It closes the front of an underwater vehicle's pressure tube, carries its camera dome and spaces its decks; 50 a year, at 2 MPa in sea water. From the centre of its front face (x across, y up, z back, mm), the dome has a 90 mm flange on a 76 × 2 O-ring, under a plate held by M3 screws from behind at (±41, ±50).

The tube starts at z = 38: 108 outside, 103 bore for 18 mm, sealed on 98 × 2.5 O-rings and earthed by a 1.8 mm wide spring ring on a 100 mm seat. M4 tie rods pull at (±51, ±37). The decks lie at y = ±58, with M5 screws at x = ±53, z = 19. Inside, a camera bracket with a 69.6 mm pilot takes three M3 screws on radius 42 (90°, 200°, 340°). Four M10 × 1 lead connectors enter from below at (±13, z 29) and (±30, z 9), and a zinc anode screws to one side with M5.

Square outside for the decks, round inside for tube and dome: I mill it from 6061-T6, turn the spigot and hard anodise it against the sea. It is 120 × 116 × 38 mm, plus a 16 mm spigot.

The spigot is 102.84 mm across, 0.16 mm under the tube's bore. Its two grooves have a 99 mm floor, which leaves 2.0 mm for the 2.5 mm cord, a 20% squeeze. A third groove, on the dry side, takes the earthing spring. Hard anodising insulates, so I mask this groove's floor and the anode's M5 thread: spring and screw must touch bare metal.

A 70 mm bore runs right through for camera and wires. The dome's groove is 1.5 mm deep, for 25% squeeze. Holes for the face screws are counterbored from behind, so no screw head shows beside the dome.

Each connector's 5 mm way runs 46 mm up from the lower face into the bore. The four stand in two staggered rows, which leaves room to turn their plugs.

CAD program (build123d, mm):

```python
"""Bow block."""

import math
from build123d import *

GAP = 116
HULL_SCREW_X = 183
HULL_SCREW_Y = 53
HULL_X, BLOCK_W, BLOCK_L, BLOCK_R = 202, 120, 38, 3
TUBE_D = 108
SEAL_BORE = 103
LEAD_IN = (0.7, 2)
SPIGOT_D, SPIGOT_L = SEAL_BORE - 0.16, 16  # H8/f7 once both are hard anodised
SPIGOT_END = BLOCK_L + SPIGOT_L
HULL_GROOVE_D = 99
HULL_GROOVE_W = 3
HULL_GROOVES = (BLOCK_L + 2.5, BLOCK_L + 7)
BOND_GROOVE_D = 100
BOND_GROOVE_Z = BLOCK_L + 11.4
BOND_GROOVE_W = 2
BOW_BORE = 70
TIE_AT = (51, 37)
TIE_D = 4
TIE_DEPTH = 8
PORT_Z, PORT_STAGGER, PORT_PITCH, BOW_PORT_X, PORT_THREAD, PORT_DEPTH, PORT_BORE = 19, 10, 17, 13, (10, 1), 8, 5
OUTER_ROW, INNER_ROW = PORT_Z - PORT_STAGGER, PORT_Z + PORT_STAGGER
BOW_PORTS = [(s * x, z) for x, z in ((BOW_PORT_X, INNER_ROW), (BOW_PORT_X + PORT_PITCH, OUTER_ROW)) for s in (-1, 1)]
BOW_WAY = 46
ANODE_THREAD = 10
BOW_ANODE = (-25, 15)
DOME_RING, DOME_GROOVE_W, DOME_GROOVE_DEPTH = (76, 2), 2.8, 1.5
FACE_SCREW_AT = (41, 50)
FACE_SCREW_SINK = (6.5, 3.4)
BRACKET_SCREW_R = 42
BRACKET_SCREWS = (90, 200, 340)
PITCH = {2: 0.4, 3: 0.5, 4: 0.7, 5: 0.8, 8: 1.25}
CLEAR = {2: 2.4, 3: 3.4, 4: 4.5, 5: 5.5, 8: 9}
MAX = (Align.CENTER, Align.CENTER, Align.MAX)
SIDES = (-1, 1)
QUARTERS = [(sx, sy) for sx in SIDES for sy in SIDES]


def polar(r, degrees):
    return r * math.cos(math.radians(degrees)), r * math.sin(math.radians(degrees))


def facing(at, way, x=None):
    """A place whose z points that way."""
    return Plane(at, x_dir=x, z_dir=way).location


def four(x, y):
    return [(sx * x, sy * y) for sx, sy in QUARTERS]


def outline(corners, plane=Plane.XY):
    """A face through corners (x, y) or (x, y, radius)."""
    turn = sum(a[0] * b[1] - b[0] * a[1] for a, b in zip(corners, corners[1:] + corners[:1]))
    with BuildSketch(plane) as face:
        Polygon(*[c[:2] for c in (corners if turn > 0 else corners[::-1])], align=None)
        for x, y, r in (c for c in corners if len(c) > 2 and c[2]):
            fillet(face.vertices().sort_by_distance((x, y, 0))[0], r)
    return face.sketch


def turn(profile, mode=Mode.ADD):
    """Revolves a profile of (diameter, z) about z, closed to the axis."""
    ends = [(0, z) for d, z in (profile[-1], profile[0]) if d]
    revolve(outline([(d / 2, z) for d, z in profile] + ends, Plane.XZ), Axis.Z, mode=mode)


def groove(inner, outer, z, width):
    revolve(outline([(inner / 2, z), (outer / 2, z), (outer / 2, z + width), (inner / 2, z + width)], Plane.XZ), Axis.Z, mode=Mode.SUBTRACT)


def bore(d, depth):
    Cylinder(d / 2, depth, align=MAX, mode=Mode.SUBTRACT)


def tapped(d, depth, pitch=None):
    """A blind thread, drilled two and a half pitches deeper."""
    pitch = pitch or PITCH[d]
    bore(d, depth)
    bore(d - pitch, depth + 2.5 * pitch)


def pads(places, length, width, r):
    with BuildSketch() as faces:
        with Locations(*places):
            SlotOverall(length, width) if 2 * r == width else RectangleRounded(length, width, r)
    return faces.sketch


def port(x, z):
    """A connector's seat under a block."""
    return facing((x, -GAP / 2, z), (0, -1, 0), (1, 0, 0))


SPIGOT = [(SPIGOT_D, BLOCK_L), (SPIGOT_D, SPIGOT_END - LEAD_IN[1]), (SPIGOT_D - 2 * LEAD_IN[0], SPIGOT_END)]
DECK_TAPS = [(s * HULL_SCREW_Y, HULL_X - HULL_SCREW_X) for s in SIDES]
BRACKET_TAPS = [polar(BRACKET_SCREW_R, a) for a in BRACKET_SCREWS]
BOW_ANODE_SEAT = facing((BLOCK_W / 2, *BOW_ANODE), (1, 0, 0))


def block_bore(d, floor):
    return [(d, floor), (d, SPIGOT_END - 0.5), (d + 1, SPIGOT_END)]


def block(d, floor, ports, way_depth):
    """A square end block: it closes the tube on two O-rings and spaces the decks."""
    with BuildPart() as end:
        extrude(pads([(0, 0)], BLOCK_W, GAP, BLOCK_R), BLOCK_L)
        turn(SPIGOT)
        for z in HULL_GROOVES:
            groove(HULL_GROOVE_D, TUBE_D, z, HULL_GROOVE_W)
        groove(BOND_GROOVE_D, TUBE_D, BOND_GROOVE_Z, BOND_GROOVE_W)
        turn(block_bore(d, floor), Mode.SUBTRACT)
        with Locations(*[facing((x, s * GAP / 2, z), (0, s, 0)) for x, z in DECK_TAPS for s in SIDES]):
            tapped(5, 10)
        with Locations(*[port(*at) for at in ports]):
            tapped(PORT_THREAD[0], PORT_DEPTH, PORT_THREAD[1])
            bore(PORT_BORE, way_depth)
    return end.part


with BuildPart() as end:
    add(block(BOW_BORE, 0, BOW_PORTS, BOW_WAY))
    groove(DOME_RING[0], DOME_RING[0] + 2 * DOME_GROOVE_W, 0, DOME_GROOVE_DEPTH)
    with Locations(*[(x, y, BLOCK_L) for x, y in four(*FACE_SCREW_AT)]):
        bore(CLEAR[3], BLOCK_L)
        bore(*FACE_SCREW_SINK)
    with Locations(*[(x, y, BLOCK_L) for x, y in four(*TIE_AT)]):
        tapped(TIE_D, TIE_DEPTH + 1)
    with Locations(*[(x, y, SPIGOT_END) for x, y in BRACKET_TAPS]):
        tapped(3, 9)
    with Locations(BOW_ANODE_SEAT):
        tapped(5, ANODE_THREAD)

result = end.part
```
